Vertical shaft of a surveying instrument that reads to 5 arc seconds. It joins the turning upper part to the fixed base. Heights are measured down from the upper part's deck, which rests on the shaft.

- Deck: 18 mm bore, 4.5 mm thick, held by four M3 screws on a 14 mm radius.
- Fifteen 4 mm balls on a 13 mm radius carry the shaft; their tops lie 10 mm down. A rim of 18 mm inner radius surrounds them.
- Fixed sleeve: 22 mm bore, from 16.8 to 42 mm down. Play: 4 µm at most. A 22 mm retaining ring goes below it.
- Motor plate: 17 mm bore, from 46 to 54 mm down, driven by a 3 × 3 × 6 key and held by an M17 × 1 lock nut, 5 mm high.
- A sight line and a flat lead pass through the middle: at least 9 mm clear.
- Load: 160 N of preload plus 115 N in a jolt; 0.85 N m.
- 3,000 a year.

The balls run on the flange's underside and on the journal, so both must be hard, while the tapped holes and thread are better cut soft. That suits a case-hardening steel: turned, tapped and keyed first, then hardened and ground on journal and race. The journal is lapped to its own sleeve, to 21.997 mm in a 22 mm bore, because 3 µm can't be held by picking parts at random.

The flange is 35 mm across, 0.5 mm inside the surrounding rim, and 10 mm thick, enough for 6 mm of M3 thread without breaking through to the race. A short 18 mm spigot above it centres the deck.

Below the journal the shaft steps to 17 mm for plate, key and nut. A 10 mm bore leaves a wall of 3.5 mm there, and 1.7 mm under the key seat. At 0.85 N m the key takes only 100 N. An undercut ends the thread, and a groove takes the retaining ring.

The model, in CadQuery:

```python
"""Pan shaft. Here z points up, and the deck rests on the shaft at z = 108: a height of 10 mm down is z = 98."""

import math
import cadquery as cq


def sin(degrees):
    return math.sin(math.radians(degrees))


def cos(degrees):
    return math.cos(math.radians(degrees))


def around(radius, count, start=0):
    """Places evenly spaced on a circle."""
    return [(radius * cos(start + k * 360 / count), radius * sin(start + k * 360 / count)) for k in range(count)]


PITCH = {2: 0.4, 2.5: 0.45, 3: 0.5, 4: 0.7, 6: 1}
CARRIER_Z = 57
CARRIER_PLATE = 3
CARRIER_HUB_Z = 62
JOURNAL_D, SHAFT_BORE, SLEEVE_Z, RACE_Z = 22, 10, 66, 98
JOURNAL_PLAY = 0.003  # shaft and sleeve are lapped as a pair
DECK_Z = 108
DECK_BORE = 18
PLUMMET_ANGLE = 208
HUB_SCREWS = around(14, 4, PLUMMET_ANGLE - 135)
AXLE_D, NUT = 17, 5  # lock nut KM3, M17 x 1
KEY = 3
KEY_LENGTH = 6
KEY_SEAT = 1.8
PAN_KEY_Z = CARRIER_HUB_Z - 3.5


def section(profile):
    """The corners of half a turned piece, from corners (r, z); a third number is a chamfer."""
    corners = []
    for before, (r, z, *edge), after in zip(profile[-1:] + profile, profile, profile[1:] + profile[:1]):
        if edge:
            corner = cq.Vector(r, z)
            for near in (before, after):
                point = corner + (cq.Vector(*near[:2]) - corner).normalized() * edge[0]
                corners.append((point.x, point.y))
        else:
            corners.append((r, z))
    return corners


def turn(profile):
    return cq.Workplane("XZ").polyline(section(profile)).close().revolve(360, (0, 0, 0), (0, 1, 0))


def relief(r, z0, z1, depth):
    """The corners of a groove from z0 to z1 in a diameter of radius r."""
    return [(r, z0), (r - depth, z0), (r - depth, z1), (r, z1)]


def tapped(body, plane, spots, d, depth):
    """Blind threads, with the tap drill three pitches deeper."""
    return (
        body.copyWorkplane(plane)
        .pushPoints(spots)
        .cboreHole(round(d - PITCH[d], 2), d, depth, depth + 3 * PITCH[d])
    )


CIRCLIP_Z = SLEEVE_Z - 1.4


def shaft_profile():
    journal, end, nut_top = (JOURNAL_D - JOURNAL_PLAY) / 2, CARRIER_Z - CARRIER_PLATE - NUT - 0.5, CARRIER_Z - CARRIER_PLATE
    return [(SHAFT_BORE / 2, end), (AXLE_D / 2, end, 0.6), *relief(AXLE_D / 2, nut_top - 0.8, nut_top + 0.8, 0.7),
            (AXLE_D / 2, CARRIER_HUB_Z), (journal, CARRIER_HUB_Z, 0.3),
            *relief(journal, CIRCLIP_Z, CIRCLIP_Z + 1.3, 0.5), (journal, RACE_Z), (17.5, RACE_Z),
            (17.5, DECK_Z, 0.3), (DECK_BORE / 2 - 0.02, DECK_Z), (DECK_BORE / 2 - 0.02, DECK_Z + 2.8, 0.4), (SHAFT_BORE / 2, DECK_Z + 2.8, 0.4)]


def key_seat(z):
    """For a parallel key in a shaft's +x side."""
    return cq.Workplane("YZ", origin=(AXLE_D / 2 - KEY_SEAT, 0, z)).slot2D(KEY_LENGTH, KEY, 90).extrude(3)


shaft = turn(shaft_profile())
shaft = tapped(shaft, cq.Workplane("XY", origin=(0, 0, DECK_Z)), HUB_SCREWS, 3, 6)
shaft = shaft.cut(key_seat(PAN_KEY_Z))

result = shaft
```
